A plasma etcher's frame, 1080 mm wide and 800 deep, needs a roof under a hood and a 12 kg RF generator; 12 a year. From the frame's front left corner (x right, y back), its rails have M5 threads at x 25 and 1055, y 200 and 600 for the roof, at y 75 and 585 on x 177 and 903 for the hood and x 303 for the generator, while 30 mm lifting bosses at x 25 and 1055, y 90 and 710 rise 4 above the rails. Under the hood (x 190 to 890, y 30 to 630), a matching box's cover (x 418 to 822, y 223.5 to 526.5) must lift out upwards with its fan (x 530 to 610, forward to y 198.5), and cables pass at 425, 598 through an edge trim for a 130 x 44 hole with 12 mm corners.

The rails carry the generator and the hood, whose screws pass through the roof into them, so a flat 2 mm sheet of DC01 is enough. It is 1079 x 799, 0.5 inside the frame's outline all round, and the laser cuts every opening without tooling.

The main opening is 416 x 324. It leaves 6 beside the matching box's cover and 10.5 before and behind it. A notch 120 wide lets the fan through, with 20 on each side and 15 in front. Without it the fan would catch under the sheet. Its screws have their heads inside the cover, out of reach, so the roof would have to come off before the cover could.

The holes round the lifting bosses are 38, which leaves 4 all round. The bosses stand 2 above the sheet, so the eye bolts press on them and never on the roof. The ten screw holes are 6.6 for M5. Box opening, notch and cable hole all lie under the hood.

The part in OpenSCAD (millimetres):

```openscad
// Roof sheet, with the middle of its underside at the origin.
// The places below are the machine's: the frame's front left corner is at x 10, y 0.

$fn = 96;

CLEAR = 6.6;  // for M5 screws
THIN = 1.5;
SHEET = 2;
THICK = 3;
FRAME_X = [10, 1090];
FRAME_Y = [0, 800];
RAIL = 50;
MID_X = middle(FRAME_X);
MID_Y = middle(FRAME_Y);
RAIL_X = [FRAME_X[0] + RAIL / 2, FRAME_X[1] - RAIL / 2];
CROSS_RAIL_X = [187, 313, 913];
LIFT_Y = [90, 710];
LIFT_BOSS_D = 30;
LIFT_EYES = [for (x = RAIL_X, y = LIFT_Y) [x, y]];
ROOF_SHEET = [MID_X, MID_Y];
SHEET_SCREW_PITCH = 400;
ROOF_SCREWS = corners_of(ROOF_SHEET, length(RAIL_X), SHEET_SCREW_PITCH);
HOOD_FRONT_Y = 30;
HOOD_D = 600;
HOOD_SCREW_PITCH = 510;
HOOD = [MID_X, HOOD_FRONT_Y + HOOD_D / 2];
HOOD_SCREWS = corners_of(HOOD, CROSS_RAIL_X[2] - CROSS_RAIL_X[0], HOOD_SCREW_PITCH);
ROOF_WAY = [435, 598];  // for cables
ROOF_WAY_SIZE = [130, 44];
ROOF_WAY_R = 12;
CHAMBER_D = 500;
AXIS_X = 662;
FACE_Y = 15;
AXIS_Y = FACE_Y + CHAMBER_D / 2;
RF_FEED = [AXIS_X - 162, AXIS_Y + 10];
MATCH_W = 400;
MATCH_D = 300;
MATCH = RF_FEED + [130, 100];
COIL_FAN = MATCH + [-50, -(MATCH_D / 2 + THIN)];
FAN_NOTCH = [120, 80];  // in the roof: once its fan is unplugged, the cover lifts out with it
GENERATOR = [CROSS_RAIL_X[1], HOOD[1]];
GENERATOR_SCREWS = ring_of(GENERATOR, HOOD_SCREW_PITCH, 2, 90);

function ring_of(at, circle, count, start = 0) =
    [for (k = [0 : count - 1])
        let (a = start + 360 * k / count)
        at + circle / 2 * [cos(a), sin(a)]];

function corners_of(at, wide, high) =
    [for (j = [-1, 1], i = [-1, 1]) at + [i * wide / 2, j * high / 2]];

function middle(span) = (span[0] + span[1]) / 2;

function length(span) = span[1] - span[0];

module rounded(size, radius) {
    offset(r = radius)
        square(size - 2 * [radius, radius], center = true);
}

module drill(places, d) {
    for (at = places)
        translate(at)
            circle(d = d);
}

linear_extrude(SHEET)
    difference() {
        rounded([length(FRAME_X) - 1, length(FRAME_Y) - 1], THICK);

        translate(-ROOF_SHEET) {
            translate(MATCH)
                rounded([MATCH_W + 16, MATCH_D + 24], 10);
            translate(COIL_FAN)
                rounded(FAN_NOTCH, 10);
            translate(ROOF_WAY)
                rounded(ROOF_WAY_SIZE, ROOF_WAY_R);
            drill(concat(ROOF_SCREWS, HOOD_SCREWS, GENERATOR_SCREWS), CLEAR);
            drill(LIFT_EYES, LIFT_BOSS_D + 8);
        }
    }
```
